Two battery packs lie on the floor of a robot's hull. Each needs a holder that keeps it from shifting when the robot drops off kerbs.

Datum: centre of the pack, on the floor.
- Pack: 186 long, 164 wide, 205 mm high, 14 kg, on a 3 mm rubber pad.
- Two round posts, 16 mm across and 14 mm high, stand on the floor at ±101.5 mm lengthwise. They stop the pack endwise, and rods from them clamp it down from above.
- Shock: about 1 kN sideways.
- Room: ±120 mm lengthwise, ±90 mm across.
- The pack is lowered from above and changed rarely.
- Dry inside, with some condensation.
- 200 a year.

The posts and the clamp already hold the pack endwise and down, so this part only has to stop it sideways. A channel does that: 3 mm S235, laser cut and bent twice, then zinc plated against condensation. A welded tray with four walls would add work and hold nothing more.

Inside it is 165 mm wide, half a millimetre of play on each side of the pack. The walls stand 40 mm high. If 1 kN acted at the top of one, the bend would see about 37 N m on 229 × 3 mm, or 108 MPa, well inside what S235 bears.

The channel is 229 mm long, so its floor reaches past both posts. Two 16.8 mm holes drop over them and locate it; the clamped pack then keeps it down, and it needs no screws of its own. The posts stand 11 mm above its floor, high enough to pass the pad and stop the pack. Outside it is 171 mm wide.

CAD program (CadQuery, mm):

```python
"""Battery cradle."""

import cadquery as cq

SIDES = (-1, 1)  # the two ends of the pack
BOSS_D = 16
BATTERY = (186, 164, 205)
CRADLE_T = 3
CRADLE_H = 40
TIE_X = (BATTERY[0] + BOSS_D + 1) / 2  # the tie rods' bosses stop the pack lengthwise
TIE_RODS = [(side * TIE_X, 0) for side in SIDES]


def channel(length, width, height, thickness, radius):
    """A bent U along x that stands on z = 0; width is outside, radius is inside."""
    inside = (
        cq.Workplane("XY", origin=(0, 0, thickness))
        .box(length, width - 2 * thickness, height, centered=(True, True, False))
        .edges("|X and <Z")
        .fillet(radius)
    )
    return (
        cq.Workplane("XY")
        .box(length, width, height, centered=(True, True, False))
        .edges("|X and <Z")
        .fillet(radius + thickness)
        .cut(inside)
    )


def make_battery_cradle():
    return (
        channel(2 * (TIE_X + 13), BATTERY[1] + 2 * CRADLE_T + 1, CRADLE_H, CRADLE_T, 3)
        .faces("<Z")
        .workplane(origin=(0, 0, 0))
        .pushPoints(TIE_RODS)
        .hole(BOSS_D + 0.8)
    )


result = make_battery_cradle()
```
